This part closes the top of a spraying drone's hub and ties in its two long booms, which lie along x. Measured from the hub's centre, it rests on six blocks 54 mm wide at 0, 55, 125, 180, 235 and 305°, each with M4 threads at radii 190 and 208, 23 mm either side of its centreline; those at 0 and 180° add two 5 m6 dowels at radius 199, 10 mm either side, which together carry 3.2 kN along x. Six 1.5 mm walls, with middles at (0, ±167) and (±156.6, ±81.5), the latter square to lines at 27.5° to x, push up 16 mm tabs 35 mm either side of their middles; 6 mm post necks at x ±66, y 0 and ±100, a 10 mm mast stud at (140, -80) and a 6 mm aerial at (-45, -135) pass through, and a 112 x 84 mm board centred on (0, 46) must lift out; 100 a year.

The booms load this plate in its own plane, so a flat sheet does the job. I laser-cut it from 2.5 mm 7075. Each dowel carries 1.6 kN; on 5 mm by the 2 mm of depth left under the pin's own chamfer, that is about 160 MPa, well inside this alloy.

The outline has a flat at each block, as wide as the block. Straight edges join the flats, and it steps in only between the blocks at 55 and 125° and those at 235 and 305°; corner radii are 3 mm. Screw holes are 4.5 mm, because the dowels do the locating. Their holes are reamed to 4.98 mm through plate and block together, so that m6 pins press in tight.

The hatch is 118 x 180 mm with 5 mm corners. It clears the board by at least 2 mm and leaves 3.8 mm of metal beside the post holes. Slots are 0.4 mm over the tabs both ways. The outline, hatch and slots are chamfered 0.3 mm on both faces, to take off the laser's sharp edges. Anodising protects the plate from spray.

CAD program (build123d, mm):

```python
"""Upper plate."""

import math
from build123d import *

ARM_ANGLE = 55                    # short arms, from the boom
ROOT_R = 215                      # hub centre to the face of each root block
CLEAR = {3: 3.4, 4: 4.5}          # clearance holes
PLATE_T, HUB_GAP, WALL_T = 2.5, 54, 1.5
PLATE_CHAMFER = 0.3               # round the plates, the hatch and the tabs' slots, and in the mouths of the dowels' holes
WALL_R, WALL_RIM, TAB_W, TAB_AT = 185, 4, 16, 35
HATCH = (118, 180, 5)             # opening under the battery tray, through which the power board lifts out
POSTS = [(x, y) for x in (-66, 66) for y in (-100, 0, 100)]
POST_NECK = 6
MAST_AT = (140, -80)
MAST_STUD = (10, 10)
AERIAL_AT = (-45, -135)
BLOCK = HUB_GAP
BLOCK_SCREWS = [(x, side * 23) for x in (-7, -25) for side in (-1, 1)]
BLOCK_DOWELS = [(-16, side * 10) for side in (-1, 1)]
DOWEL_HOLE = 4.98                 # a stock dowel reamer: the m6 pins are pressed in, as their holes are open at both ends


def sin(degrees):
    return math.sin(math.radians(degrees))


def cos(degrees):
    return math.cos(math.radians(degrees))


def turned(x, y, degrees):
    return x * cos(degrees) - y * sin(degrees), x * sin(degrees) + y * cos(degrees)


def rims(part, radius, z=None):
    """The circular edges of that radius, at that height."""
    return [e for e in part.edges().filter_by(GeomType.CIRCLE)
            if abs(e.radius - radius) < 1e-3 and (z is None or abs(e.arc_center.Z - z) < 1e-3)]


ROOT_ANGLES = [0, 180, ARM_ANGLE, 180 - ARM_ANGLE, 180 + ARM_ANGLE, -ARM_ANGLE]
QUADRANTS = [(1, 1), (-1, 1), (-1, -1), (1, -1)]
END_WALL_X, END_WALL_Y = turned(WALL_R, BLOCK / 2, ARM_ANGLE)
SIDE_WALL_ENDS = Vector(WALL_R, BLOCK / 2), Vector(*turned(WALL_R, -BLOCK / 2, ARM_ANGLE))
SIDE_WALL_MID = (SIDE_WALL_ENDS[0] + SIDE_WALL_ENDS[1]) / 2
SIDE_WALLS = [Pos(sx * SIDE_WALL_MID.X, sy * SIDE_WALL_MID.Y) * Rot(0, 0, sx * (90 + sy * ARM_ANGLE / 2)) for sx, sy in QUADRANTS]
END_WALLS = [Pos(0, END_WALL_Y) * Rot(0, 0, 180), Pos(0, -END_WALL_Y)]


def dowel_places(roots):
    return [turned(ROOT_R + x, y, a) for a in roots for x, y in BLOCK_DOWELS]


UPPER_DOWELS = dowel_places(ROOT_ANGLES[:2])


def hub_outline(ears, dowels):
    """A plate with a flat edge at each of the six root blocks, the blocks' screw and dowel holes and the slots of the walls."""
    quarter = [(ROOT_R, BLOCK / 2), *ears, turned(ROOT_R, -BLOCK / 2, ARM_ANGLE), turned(ROOT_R, BLOCK / 2, ARM_ANGLE),
               (END_WALL_X - 6, END_WALL_Y + WALL_RIM)]
    with BuildSketch() as outline:
        Polygon(*[(sx * x, sy * y) for sx, sy in QUADRANTS for x, y in quarter[::sx * sy]], align=None)
        fillet(outline.vertices(), 3)
        with Locations(*[turned(ROOT_R + x, y, a) for a in ROOT_ANGLES for x, y in BLOCK_SCREWS]):
            Circle(CLEAR[4] / 2, mode=Mode.SUBTRACT)
        with Locations(*dowels):
            Circle(DOWEL_HOLE / 2, mode=Mode.SUBTRACT)
        with Locations(*[wall * Pos(x, 0) for wall in SIDE_WALLS + END_WALLS for x in (-TAB_AT, TAB_AT)]):
            Rectangle(TAB_W + 0.4, WALL_T + 0.4, mode=Mode.SUBTRACT)
    return outline.sketch


def handled_edges(plate):
    """A plate's outline, hatch and slots, on both faces; screws, posts, mast and aerial cover the round holes."""
    return [edge for face in plate.faces().filter_by(Plane.XY) for edge in face.edges() if not edge.is_closed]


with BuildPart() as plate:
    with BuildSketch():
        add(hub_outline([], UPPER_DOWELS))
        RectangleRounded(*HATCH, mode=Mode.SUBTRACT)
        with Locations(*POSTS):
            Circle(POST_NECK / 2 + 0.2, mode=Mode.SUBTRACT)
        with Locations(MAST_AT):
            Circle(MAST_STUD[0] / 2 + 0.2, mode=Mode.SUBTRACT)
        with Locations(AERIAL_AT):
            Circle(3.2, mode=Mode.SUBTRACT)
    extrude(amount=PLATE_T)
    chamfer(handled_edges(plate) + rims(plate, DOWEL_HOLE / 2, PLATE_T), PLATE_CHAMFER)

result = plate.part
```
